Carries a front wheel unit of a floor scanner and one leg of its handle. Datum: wheel post axis, top of wheel block; x toward the head, z up.
- Block, 50 x 25 mm: M4 threads at x ±12, 3 mm dowels at ±19.5 standing up 5 mm.
- Head's top, at z 12 from x 39: M5 thread at 44, M4 screw from below at 89, 3 mm dowel holes at 61 and 99. A bar blocks x 106.5.
- Leg: flat, 38.6 mm wide, toe 16 mm below its pivot at (-3, 47). It swings 27.5 degrees from upright toward the head. A 3 mm tongue welded to it reaches 38 mm behind the pivot and 31 mm below; its notch bears on the stop pin, and the plunger's pin locks in its holes. With tongue, washers and pressure plate the leg needs a 12 mm gap, an 8 mm pin, and a 12 mm sleeve through one side.
- Stop pin, 6 mm, at (4.2, 20). Index plunger, M12 x 1.5, at (29, 47).
- Loads: 200 N up at the wheel, 1,300 N at stop and pivot.
- 80 yearly; wet, dirty tanks.

Pivot, stop and plunger must agree to a tenth of a millimetre, or the lock pin won't find its hole. So fork and rail are one piece milled from 6061, and those three bores are cut in one set-up.

The rail is 25 mm wide. A 12 mm slot leaves two cheeks of 6.5 mm. If one cheek took all 1,300 N from the 8 mm pin, it would see 25 MPa. The slot is open at the top and, above a low lip, toward the front. Its inside corners have a 5.2 mm radius for a 10 mm cutter.

The underside steps up 12 mm at x 33 to lie on the head, and a tail 12 mm thick runs on to x 106.3. Behind the slot the metal stays solid up to z 58, so the M5 screw goes down through a column and its head is reached from above. The two M4 heads sink into the slot's floor, clear of the leg.

The stop pin is seated in both cheeks and works in double shear. The fork stays bare inside when the rail is painted.

A closed lip would hold 10 mm of water and grit in the slot, and the tongue passes only 1 mm above the floor. So a 6 mm drain runs through the lip from the front, at mid-width and z 17.5. Its lowest point lies 0.5 mm below the floor, so that no sill is left. Water from behind the stop pin runs out beneath it, through a gap of 2 mm; coarser grit there has to be rinsed out from above.

CAD program (build123d, mm):

```python
"""Front rail."""

import math
from build123d import *

PITCH = {3: 0.5, 4: 0.7, 5: 0.8, 6: 1.0, 8: 1.25}
CLEAR = {3: 3.4, 4: 4.5, 5: 5.5, 6: 6.6}
CBORE = {4: 8.0, 5: 9.5}  # counterbores for ISO 4762
DOWEL_L = 12
PIN_SEAT = 2.98
PIN_SLIP = 3.05
SIDES = (-1, 1)
HEAD_TOP = 153
LAMP_BAR_L = 25
WHEEL_X = 119
RAIL_W = 25
RAIL_T = 12
RAIL_SCREW_X = 75
RAIL_UNDER_X, RAIL_THREAD = 30, 8.1  # screw from under the cover
BLOCK_L = 50
BLOCK_TOP = 141
BLOCK_SCREW_X = 12
SEAT_T = 15
RAIL_STEP = 33
RAIL_FILLET = 5.2
RAIL_LOW = HEAD_TOP - BLOCK_TOP
RAIL_HIGH, RAIL_END = RAIL_LOW + RAIL_T, WHEEL_X - LAMP_BAR_L / 2 - 0.2
FORK_H, FORK_BACK, FORK_NOSE, FORK_NOSE_R, LIP_L, LIP_H = 58, 51, -11, 8, 6.5, 25
FORK_W, FORK_R = 12, 5.2
DRAIN_D, DRAIN_SINK = 6, 0.5  # through the lip, its lowest point so far below the slot's floor
FRONT_SCREW_SEAT = 49
BLOCK_SCREW_SEAT = 10.5
BLOCK_PIN_X, BLOCK_PIN_IN, RAIL_PIN_X, RAIL_PIN_IN = 19.5, 7, (20, 58), 8  # dowels square each block to its rail, and each rail to the top cover
PIVOT_X = -122
PIVOT_Z = 188
FORK_PIVOT = (PIVOT_X + WHEEL_X, PIVOT_Z - BLOCK_TOP)
FORK_FLOOR, FORK_MOUTH = (-BLOCK_L / 2 + LIP_L - 2, 37.5), (-BLOCK_L * 0.7, 0)  # the leg never meets the fork; behind it the slot runs on 12 mm for the tongue
CHEEK = (RAIL_W - FORK_W) / 2
REST_R = 28
REST_ANGLE = 15
REST_SEAT = 5.98
REST_DEPTH = 23
FORK_REST = (FORK_PIVOT[0] + REST_R * math.sin(math.radians(REST_ANGLE)), RAIL_W / 2, FORK_PIVOT[1] - REST_R * math.cos(math.radians(REST_ANGLE)))
CATCH_R = 32
FORK_CATCH = (FORK_PIVOT[0] + CATCH_R, RAIL_W / 2, FORK_PIVOT[1])
PLUNGER_M = 12
PLUNGER_PITCH = 1.5
PIN_BORE = 8
SLEEVE_BORE = 12
X = Vector(1, 0, 0)
Y = Vector(0, 1, 0)
Z = Vector(0, 0, 1)
UP = (Align.CENTER, Align.CENTER, Align.MIN)


def on(point, way):
    """A place at the point with its z along way."""
    return Location(Plane(point, z_dir=way))


def holes(points, way, d, depth):
    with Locations(*[on(p, way) for p in points]):
        Cylinder(d / 2, depth, align=UP, mode=Mode.SUBTRACT)


def tapped(points, way, m, depth):
    """Blind threads, drilled three pitches deeper."""
    holes(points, way, m, depth)
    holes(points, way, m - PITCH[m], depth + 3 * PITCH[m])


def outline(corners):
    """A face through corners (x, y) or (x, y, radius)."""
    with BuildSketch() as sketch:
        with BuildLine():
            Polyline(*[c[:2] for c in corners], close=True)
        make_face()
        for x, y, radius in (c for c in corners if len(c) == 3):
            fillet(sketch.vertices().sort_by_distance((x, y, 0))[0], radius)
    return sketch.sketch


def rail_outline(top):
    """A rail from the side, about its wheel post, with x toward the head."""
    return outline([(-BLOCK_L / 2, 0), (RAIL_STEP, 0), (RAIL_STEP, RAIL_LOW, RAIL_FILLET), (RAIL_END, RAIL_LOW), (RAIL_END, RAIL_HIGH), *top])


def front_rail_outline():
    return rail_outline([(FORK_BACK, RAIL_HIGH, RAIL_FILLET), (FORK_BACK, FORK_H), (FORK_NOSE, FORK_H, FORK_NOSE_R), (-BLOCK_L / 2 + LIP_L, LIP_H, RAIL_FILLET), (-BLOCK_L / 2, LIP_H)])


def rail_holes(screw_seat):
    block_screws, rail_screw = [s * BLOCK_SCREW_X for s in SIDES], WHEEL_X - RAIL_SCREW_X
    holes([(x, 0, 0) for x in block_screws], Z, CLEAR[4], SEAT_T)
    holes([(x, 0, BLOCK_SCREW_SEAT) for x in block_screws], Z, CBORE[4], SEAT_T - BLOCK_SCREW_SEAT)
    holes([(rail_screw, 0, 0)], Z, CLEAR[5], FORK_H)
    holes([(rail_screw, 0, screw_seat)], Z, CBORE[5], FORK_H)
    tapped([(WHEEL_X - RAIL_UNDER_X, 0, RAIL_LOW)], Z, 4, RAIL_THREAD)
    holes([(s * BLOCK_PIN_X, 0, 0) for s in SIDES], Z, PIN_SLIP, DOWEL_L - BLOCK_PIN_IN + 1)
    holes([(WHEEL_X - x, 0, RAIL_LOW) for x in RAIL_PIN_X], Z, PIN_SEAT, RAIL_PIN_IN + 0.5)


def fork_pocket(start, end):
    return outline([(start, -FORK_W / 2, FORK_R), (end, -FORK_W / 2, FORK_R), (end, FORK_W / 2, FORK_R), (start, FORK_W / 2, FORK_R)])


with BuildPart() as rail:
    extrude(Plane.XZ * front_rail_outline(), amount=RAIL_W / 2, both=True)
    extrude(Pos(0, 0, SEAT_T) * fork_pocket(*FORK_FLOOR), amount=FORK_H, dir=Z, mode=Mode.SUBTRACT)
    extrude(Pos(0, 0, LIP_H) * fork_pocket(*FORK_MOUTH), amount=FORK_H, dir=Z, mode=Mode.SUBTRACT)
    holes([(FORK_PIVOT[0], -RAIL_W / 2, FORK_PIVOT[1])], Y, PIN_BORE, RAIL_W)
    holes([(FORK_PIVOT[0], RAIL_W / 2, FORK_PIVOT[1])], -Y, SLEEVE_BORE, CHEEK)
    holes([FORK_REST], -Y, REST_SEAT, REST_DEPTH)
    holes([FORK_CATCH], -Y, PLUNGER_M, CHEEK + 2 * PLUNGER_PITCH)
    holes([(-BLOCK_L / 2, 0, SEAT_T - DRAIN_SINK + DRAIN_D / 2)], X, DRAIN_D, LIP_L)  # the slot's drain
    rail_holes(FRONT_SCREW_SEAT)

result = rail.part
```
